- Brake disc of a hand-turned tool swivel. It stands still, and the caliper turns with the tool.
- Datum: the fixed housing's lower face, with six M6 threads on a 95 mm circle.
- A 62 mm shaft passes through. Its lip seal, 80 mm outside, lies flush in the housing's face.
- A turning head of 120 mm diameter begins 18 mm below the face. Screw heads take 6 mm.
- Caliper: 32 mm pads centred at 100 mm radius. Open, they stand from 1.2 mm above the face to 10.8 mm below it. The caliper's throat is at 122 mm radius.
- Clamping force 2.2 kN; holding torque about 150 Nm. It parks the tool and seldom brakes a moving one.
- 150 a year.

The open pads leave 12 mm. A disc of 9.53 mm plate has about 1.2 mm free on each side, enough for the slight waviness of plate that is never faced. So it can be laser-cut from structural steel S355, drilled and zinc-plated, with no turning.

The outside diameter is 236 mm. The pads reach out to 116 mm radius, which leaves 2 mm of disc beyond them and 4 mm to the caliper's throat.

The 68 mm bore clears the shaft by 3 mm and overlaps the seal's rim by 6 mm, so the disc also keeps the seal in. Disc and screw heads together take 15.5 mm of the 18 mm above the turning head. At 150 Nm each of the six screws sees only 0.5 kN sideways.

The part in build123d (millimetres):

```python
"""Tool disc. Its underside is z = 0; its top, at z = 9.53, lies against the housing's lower face."""

import math
from build123d import *

T10 = 9.53
CLEAR = {5: 5.5, 6: 6.6, 8: 9, 10: 11, 12: 13.5, 16: 17.5, 18: 20, 20: 22, 24: 25}
SWIVEL_SEAL = (62, 80, 7)
TOOL_DISC_D = 236
DISC_T = T10
PEG_HOLES = 12
TOOL_DISC_PCD = 95
UP, DOWN, FRONT, REAR, NEAR, FAR = (Vector(v) for v in ((0, 0, 1), (0, 0, -1), (-1, 0, 0), (1, 0, 0), (0, -1, 0), (0, 1, 0)))


def polar(r, angle, z=0):
    return Vector(r * math.cos(math.radians(angle)), r * math.sin(math.radians(angle)), z)


def bolt_circle(count, d, z=0, start=0):
    return [polar(d / 2, start + 360 * k / count, z) for k in range(count)]


def half_section(*corners):
    """Half of a turned piece through corners (diameter, z); (diameter, z, c) chamfers that corner."""
    points, path = [Vector(c[0] / 2, c[1]) for c in corners], []
    for k, corner in enumerate(corners):
        beside = (points[k - 1], points[(k + 1) % len(points)])
        path += [points[k] + (p - points[k]).normalized() * corner[2] for p in beside] if len(corner) > 2 else [points[k]]
    with BuildSketch(Plane.XZ) as sketch:
        Polygon(*path, align=None)
    return sketch.sketch


def annulus(bore, outside):
    with BuildSketch() as sketch:
        Circle(outside / 2)
        Circle(bore / 2, mode=Mode.SUBTRACT)
    return sketch.sketch


def at(point, way=UP, x_dir=None):
    """A place whose z axis points that way."""
    return Plane(Vector(point), x_dir or (REAR if abs(way.X) < 0.9 else FAR).cross(way).cross(-way), way).location


def hole(spots, d, depth, way=DOWN, point=False):
    """Holes from the spots along way; with point, they end in the drill's cone."""
    tip = d / 2 / math.tan(math.radians(59)) if point else 0
    with Locations(*[at(spot, -way) for spot in spots]):
        add(Solid.revolve(half_section((0, 0), (d, 0), (d, -depth), (0, -depth - tip)).face(), 360, Axis.Z), mode=Mode.SUBTRACT)


d = TOOL_DISC_D
bore = SWIVEL_SEAL[0] + 6
screws = bolt_circle(6, TOOL_DISC_PCD)
m = 6
peg_pcd = 0

with BuildPart() as part:
    extrude(annulus(bore, d), DISC_T)
    hole(screws, CLEAR[m], DISC_T, UP)
    if peg_pcd:
        hole(bolt_circle(PEG_HOLES, peg_pcd), CLEAR[10], DISC_T, UP)

result = part.part
```
